This is the fixed foot of a robot arm. Datum: centre of the underside, x forward, y left, z up.

- Below: four seats, milled 1 mm deep into a steel plate, with M16 threads on a 300 mm square; 12 mm pins at (110, −150) and (−110, 150).
- Above: a reducer's fixed flange at z 234, spigot 110 mm, eight M12 threads on 150 mm, the first at 22.5 degrees. A 248 mm ring turns from z 240 up; a 5 mm pin in the foot's top at (0, 130) marks its zero. Old grease leaves the flange through a 6.8 mm hole, 75 mm out at 45 degrees, and must drain outside.
- A 36 mm stop post, 170 mm out at 76 degrees, stands from z 126 and is gripped up to z 190. It loads its socket with 31 kN and 2.6 kN m.
- Behind: a connector panel, 196 mm wide, at x −176, z 24 to 202, with M6 screws at y ±82, z 34 and 192. A 30 mm cable bundle goes from it up the middle. Its clamp hangs from z 170 on an M8 stud at (−100, 8), and an earth lead ends inside on an M6 screw at (−88, 62).

Crashes put up to 5.6 kN m through the foot. Coolant splashes it. 200 a year.

Crash loads call for a metal that gives before it cracks, and the hollow shape with bosses calls for a casting. So the base is ductile iron, sand cast upright round one core.

The body is a cone, 342 mm across below and 290 above, with a wall of about 14 mm. Even 5.6 kN m puts only some 7 MPa into a closed ring of that size, which leaves room for the panel's window. It stands 4 mm clear of the plate, on four corner pads that reach 5 mm below it, so only those are milled underneath.

The roof is 24 mm thick. The reducer's M12 screws go up through it, and a drilled way inside it leads the grease to a plug at the side. The post's socket is 64 mm deep, so 2.6 kN m and 31 kN together become about 100 kN at its mouth and, the other way, 70 kN at its foot. They press the bore with at most 160 MPa, half the yield of EN-GJS-500-7. The boss leaves at least 20 mm of iron on the two sides of the bore that take them; toward the core, where the post doesn't press, the wall is 9 mm at the socket's foot and 16 mm at its mouth. The window for the panel is also the core's support, and a boss under the roof takes the cable clamp.

The part in CadQuery (millimetres):

```python
"""Base."""

import math
import cadquery as cq

PITCH = {3: 0.5, 4: 0.7, 5: 0.8, 6: 1, 8: 1.25, 10: 1.5, 12: 1.75, 16: 2, 30: 2, 90: 2}  # M30 and M90 are fine threads
CLEARANCE = {3: 3.4, 4: 4.5, 5: 5.5, 6: 6.6, 8: 9, 10: 11, 12: 13.5, 16: 17.5}
COUNTERBORE = {3: 6.5, 4: 8, 5: 10, 6: 11, 8: 14, 10: 18, 12: 20, 16: 36}


def polar(r, angle):
    return r * math.cos(math.radians(angle)), r * math.sin(math.radians(angle))


def ring(d, count, first=0):
    return [polar(d / 2, first + k * 360 / count) for k in range(count)]


def thread(d, length, grip=0):
    """Depth of the tapped hole for a screw."""
    return length - grip + math.ceil(1.6 * PITCH[d])


FOOT, FOOT_PAD, FOOT_T, FOOT_CHAMFER = 343, 100, 20, 22
BASE_H, BASE_R, BASE_TOP_R, BASE_GAP = 234, 171, 145, 5
BASE_WALL, BASE_ROOF = 14, 24
PANEL_X, PANEL_W, PANEL_Z, PANEL_T = -176, 196, (24, 202), 4
PANEL_WINDOW = [(54, 38), (82, 66), (82, 160), (54, 188), (-54, 188), (-82, 160), (-82, 66), (-54, 38)]
SOCKET_AT = (12, 135)
FOOT_DOWEL = (12, 30)
FOOT_DOWELS = [(110, -150), (-110, 150)]
PANEL_SCREWS = [(-82, 34), (-82, 192), (82, 34), (82, 192)]
CLAMP_H = 35
CLAMP_BOSS = 24
LUG_T = 1
TOOTHED_WASHER = (6.4, 11, 0.7)
EARTH_GRIP = LUG_T + TOOTHED_WASHER[2]
BASE_CLAMP = [(-100, 8)]
BASE_EARTH = [(-88, 62)]
O_SEAT = (5.4, 1.5)
J1_PILOT = 110
J1_RACE = 192
J1_CARRIER_SCREWS = ring(150, 8, 22.5)
J1_WAY, J1_WAY_D, J1_WAY_SEAL, J1_OUTLET_Z, J1_OUTLET_R = (75, 45), 6.8, (9, 13), 220, 146
J1_STOP_R, J1_STOP_ANGLE, STOP_PLAY = 170, 76, 0.1
POST_D = 36
POST_Z = (126, 190)
POST_BOSS, POST_BOSS_WALL, POST_SET_L = (120, 213, 43), 14, 20  # from and to radius, half width
GREASE_PLUG = (8, 8)
MARK_D = 5
MARK_DEPTH = 7

ROOF_Z = BASE_H - BASE_ROOF
CLAMP_Z = SOCKET_AT[1] + CLAMP_H


def rods(d, start, end, spots):
    return cq.Workplane(origin=(0, 0, start)).pushPoints(spots).circle(d / 2).extrude(end - start)


def turned(points, corner, r):
    """Revolves a profile of (radius, level) about z, with one corner rounded."""
    profile = (
        cq.Sketch()
        .polygon([*points, points[0]])
        .vertices(cq.selectors.NearestToPointSelector((*corner, 0)))
        .fillet(r)
    )
    return cq.Workplane("XZ").placeSketch(profile).revolve(360, (0, 0), (0, 1))


def post_boss(end, inset=0):
    """It holds the stop post, and is hollow below the socket."""
    near, far, half = POST_BOSS
    far, half = far - inset, half - inset
    section = cq.Sketch().rect(far - near, 2 * half).vertices().fillet(30 - inset)
    return (
        cq.Workplane(origin=((near + far) / 2, 0, BASE_GAP))
        .placeSketch(section)
        .extrude(end - BASE_GAP, taper=1.5)
        .rotate((0, 0, 0), (0, 0, 1), J1_STOP_ANGLE)
    )


def base_skin():
    """The base's outside."""
    half, inner = FOOT / 2, FOOT / 2 - FOOT_PAD
    skin = turned(
        [(0, BASE_GAP), (BASE_R, BASE_GAP), (BASE_TOP_R, BASE_H - 1), (J1_RACE / 2 + 5, BASE_H - 1),
         (J1_RACE / 2 + 5, BASE_H), (0, BASE_H)],
        (BASE_TOP_R, BASE_H - 1), 10,
    )

    foot = (
        cq.Sketch()
        .polygon([(inner, inner), (half, inner), (half, half - FOOT_CHAMFER), (half - FOOT_CHAMFER, half),
                  (inner, half), (inner, inner)])
        .vertices("not (<X and <Y)")
        .fillet(6)
    )
    for end in (FOOT_T, 0):
        pad = cq.Workplane(origin=(0, 0, BASE_GAP)).placeSketch(foot).extrude(end - BASE_GAP, taper=2)
        for k in range(4):
            skin = skin.union(pad.rotate((0, 0, 0), (0, 0, 1), 90 * k))

    back, front = PANEL_X - 8, -40
    panel = (
        cq.Workplane(origin=((back + front) / 2, 0, BASE_GAP))
        .placeSketch(cq.Sketch().rect(front - back, PANEL_W + 14).vertices().fillet(8))
        .extrude(PANEL_Z[1] + 2 - BASE_GAP, taper=1.5)
        .faces(">Z").edges().fillet(4)
    )
    behind = cq.Workplane(origin=(PANEL_X - 10, 0, -10)).box(20, FOOT, BASE_H + 10, centered=(True, True, False))
    return skin.union(panel).cut(behind).union(post_boss(POST_Z[1]))


def base_room():
    """The core."""
    mouth, top = BASE_R - BASE_WALL, BASE_TOP_R - BASE_WALL + 3
    pilot = J1_PILOT / 2
    room = turned(
        [(0, -1), (mouth - (1 + BASE_GAP) / 10, -1), (mouth, BASE_GAP), (top, ROOF_Z), (pilot, ROOF_Z),
         (pilot, BASE_H - 0.5), (pilot + 0.5, BASE_H), (0, BASE_H)],
        (top, ROOF_Z), 12,
    )
    window = (
        cq.Workplane("YZ", origin=(PANEL_X, 0, 0))
        .placeSketch(cq.Sketch().polygon([*PANEL_WINDOW, PANEL_WINDOW[0]]).vertices().fillet(12))
        .extrude(-90 - PANEL_X)
    )
    room = room.union(window)
    for end in (POST_Z[0] - POST_BOSS_WALL, -1):
        room = room.union(post_boss(end, POST_BOSS_WALL))
    clamp_boss = (
        cq.Workplane(origin=(0, 0, CLAMP_Z))
        .pushPoints(BASE_CLAMP)
        .circle(CLAMP_BOSS / 2)
        .extrude(ROOF_Z - CLAMP_Z, taper=-2)
    )
    return room.cut(clamp_boss)


base = base_skin().cut(base_room())

# Foot bolts and dowels
base = (
    base.copyWorkplane(cq.Workplane(origin=(0, 0, FOOT_T)))
    .rarray(300, 300, 2, 2)
    .cboreHole(CLEARANCE[16], COUNTERBORE[16], 2)
)
base = base.cut(rods(FOOT_DOWEL[0], 0, FOOT_T, FOOT_DOWELS))

# J1 carrier screws, with their heads under the roof
base = base.cut(rods(CLEARANCE[12], ROOF_Z + 2, BASE_H, J1_CARRIER_SCREWS))
base = base.cut(rods(COUNTERBORE[12], ROOF_Z - 1, ROOF_Z + 2, J1_CARRIER_SCREWS))

# Tapped holes for the panel, the cable clamp and the earth
base = base.cut(
    cq.Workplane("YZ", origin=(PANEL_X, 0, 0)).pushPoints(PANEL_SCREWS).circle(3).extrude(thread(6, 12, PANEL_T))
)
base = base.cut(rods(8, CLAMP_Z, CLAMP_Z + thread(8, 10), BASE_CLAMP))
base = base.cut(rods(6, ROOF_Z, ROOF_Z + thread(6, 10, EARTH_GRIP), BASE_EARTH))

# Stop post's socket and set screw
post_at = polar(J1_STOP_R, J1_STOP_ANGLE)
base = base.cut(rods(POST_D, *POST_Z, [post_at]))
base = base.cut(
    cq.Workplane(obj=cq.Solid.makeCone(POST_D / 2, POST_D / 2 + 1, 1, cq.Vector(*post_at, POST_Z[1] - 1)))
)
set_r = J1_STOP_R + (POST_D - STOP_PLAY) / 2 + POST_SET_L
base = base.cut(
    cq.Workplane("YZ", origin=(set_r - POST_SET_L - 1.5, 0, 160))
    .circle(4)
    .extrude(POST_SET_L + 4.5)
    .rotate((0, 0, 0), (0, 0, 1), J1_STOP_ANGLE)
)

# Grease way, its seal's seat and its outlet
base = base.cut(rods(J1_WAY_D, J1_OUTLET_Z, BASE_H, [polar(*J1_WAY)]))
base = base.cut(rods(J1_WAY_SEAL[1], BASE_H - O_SEAT[1], BASE_H, [polar(*J1_WAY)]))
plug_end = J1_OUTLET_R - GREASE_PLUG[1] - 1.5
drill_end = J1_WAY[0] - 4
outlet = (
    cq.Workplane("XZ", origin=(0, 0, J1_OUTLET_Z))
    .polyline([
        (J1_OUTLET_R + 3, 0),
        (J1_OUTLET_R + 3, GREASE_PLUG[0] / 2),
        (plug_end, GREASE_PLUG[0] / 2),
        (plug_end, J1_WAY_D / 2),
        (drill_end, J1_WAY_D / 2),
        (drill_end - 0.3 * J1_WAY_D, 0),
    ])
    .close()
    .revolve(360, (0, 0), (1, 0))
    .rotate((0, 0, 0), (0, 0, 1), J1_WAY[1])
)
base = base.cut(outlet)

# Mark
base = base.cut(rods(MARK_D, BASE_H - 1 - MARK_DEPTH, BASE_H, [(0, 130)]))

result = base
```
